A wide office drawer holds hanging letter folders in two bays. Each bay needs two bars running from front to back, and the folders' hooks slide along them.

- The drawer's front and back face each other 338 mm apart. Each has upright slots 3.5 mm wide and 6 mm deep, with round lower ends.
- Take the top edge of the drawer's back as datum. All slots end 16 mm below it. Those in the back are open at the top; those in the front are closed 17.75 mm above it.
- The bar must not stand above the datum when in place.
- Four bars share 25 kg of files, so each carries 61 N, at worst all at mid-length.
- The user fits and removes the bars without tools.
- Dry indoor air, with constant rubbing by steel hooks.
- 40,000 a year.

The slots leave room for a thin upright bar, so I use stock mild steel flat, 3 × 16 mm, with fully rounded edges. The round lower edge sits in the slot's round end, and the upper one lets the hooks slide. In a 3.5 mm slot the bar has 0.5 mm of play.

The slot floors are 350 mm apart. At 349 mm long the bar drops in freely, and even when pushed to one end it still rests on 5 mm at the other.

The 16 mm height brings the top level with the drawer's back. It also allows fitting: held just above the back, the bar's front end still enters the closed slot, and then the bar drops.

With 61 N at mid-length the moment is 61 × 343 / 4 = 5,200 N mm. On a section modulus of 114 mm³ that is 46 MPa, far below the steel's 235 MPa yield.

The flat is sawn to length, its ends are brushed, and it is zinc plated against rust and rubbing.

The part in FreeCAD (millimetres):

```python
"""File rail, lying along X with its height along Z. The origin is its centre, 8 mm below the top edge of the drawer's back when in place."""

import FreeCAD as App
import Part
from FreeCAD import Vector

WALL = 12
GROOVE = 6
END_PLAY = 0.5
TUCK = GROOVE - END_PLAY  # how far the rail reaches into each slot when it lies centred
BOX_L = 350
RAIL_T = 3
RAIL_H = 16
RAIL_L = BOX_L - WALL + 2 * TUCK

x = -RAIL_L / 2
r = RAIL_T / 2
h = RAIL_H / 2 - r  # height of the centres of the rounded edges

profile = Part.Wire([
    Part.LineSegment(Vector(x, r, -h), Vector(x, r, h)).toShape(),
    Part.Arc(Vector(x, r, h), Vector(x, 0, h + r), Vector(x, -r, h)).toShape(),
    Part.LineSegment(Vector(x, -r, h), Vector(x, -r, -h)).toShape(),
    Part.Arc(Vector(x, -r, -h), Vector(x, 0, -h - r), Vector(x, r, -h)).toShape(),
])

result = Part.Face(profile).extrude(Vector(RAIL_L, 0, 0))
Part.show(result)
```
